- Job: ties the middle of an outdoor high-voltage insulator to its steel mounting tongue.
- Inside: a glass-epoxy rod, 36 mm in diameter, which can't be drilled, notched or heated.
- Outside: the tongue, 44 mm wide and 12 mm thick, joins at mid-length and square to the rod. Its end can be cut to suit.
- Silicone rubber is later moulded over the joint, so no sharp steps.
- Load: about 130 N·m of bending from the tongue, from a careless pull and the product's weight.
- Outdoors for decades.
- 2,400 a year.

The rod can't stand welding heat, so the tongue has to be welded on and the pair galvanised before they meet the rod. That calls for a sleeve that slides on cold and is then closed by a press.

Plain steel tube, sawn to 70 mm, does this. It is 48 mm outside with a 36.4 mm bore, 0.4 mm over the rod. Dies then close a 24 mm band at each end to a bore of 35.92 mm, which grips the rod. The 22 mm between the bands stays uncrimped, so the dies keep off the weld on the 12 mm tongue.

With the bore's edge broken by 0.5 mm, 23.5 mm of each band grips the rod, and the centres of grip are 45.5 mm apart. 130 N·m over that distance is 2.9 kN a band, or about 3 MPa on 23.5 x 36 mm of rod, which is low. Closing takes only 0.4 mm off the outside, so the rubber covers an almost smooth barrel. The ends need more care: left as sawn, each would be a square step of 5.8 mm down to the rod, with a sharp edge under the rubber, which the brief rules out. So before welding and galvanising, the outer edge of each end is rounded to 2 mm, and the bore's edge is broken by 0.5 mm so that it doesn't score the rod.

CAD program (build123d, mm):

```python
"""Centre sleeve."""

from build123d import *

ROD_D = 36
SLIP_BORE, CRIMP_BORE, CRIMP_D = ROD_D + 0.4, ROD_D - 0.08, 47.6  # the fittings slide on, and dies close bands of their barrels
BARREL_D = 48
SLEEVE_L = 70
SLEEVE_BAND = 24
END_R, BORE_EDGE = 2, 0.5  # no sharp edge under the rubber, nor one that scores the rod
UP = (Align.CENTER, Align.CENTER, Align.MIN)


def turned(*profile):
    with BuildPart() as part:
        with BuildSketch(Plane.XZ):
            Polygon(*profile, align=None)
        revolve(axis=Axis.Z)
    return part.part


def tube(outside, inside, length):
    return turned((inside / 2, 0), (outside / 2, 0), (outside / 2, length), (inside / 2, length))


def crimp(fitting, length, *starts):
    with BuildPart() as closed:
        add(fitting)
        with Locations([(0, 0, z) for z in starts]):
            Cylinder(BARREL_D / 2, length, align=UP, mode=Mode.SUBTRACT)
            Cylinder(CRIMP_D / 2, length, align=UP)
            Cylinder(CRIMP_BORE / 2, length, align=UP, mode=Mode.SUBTRACT)
    return closed.part


def ease_ends(fitting):
    """Break the bore's edge at each end, and round the outer one."""
    with BuildPart() as eased:
        add(fitting)
        rims = eased.edges().group_by(Axis.Z)
        chamfer([rims[end].sort_by(SortBy.LENGTH)[0] for end in (0, -1)], BORE_EDGE)
        rims = eased.edges().group_by(Axis.Z)
        fillet([rims[end].sort_by(SortBy.LENGTH)[-1] for end in (0, -1)], END_R)
    return eased.part


crimped = True

sleeve = tube(BARREL_D, SLIP_BORE, SLEEVE_L)

result = ease_ends(crimp(sleeve, SLEEVE_BAND, 0, SLEEVE_L - SLEEVE_BAND) if crimped else sleeve)
```
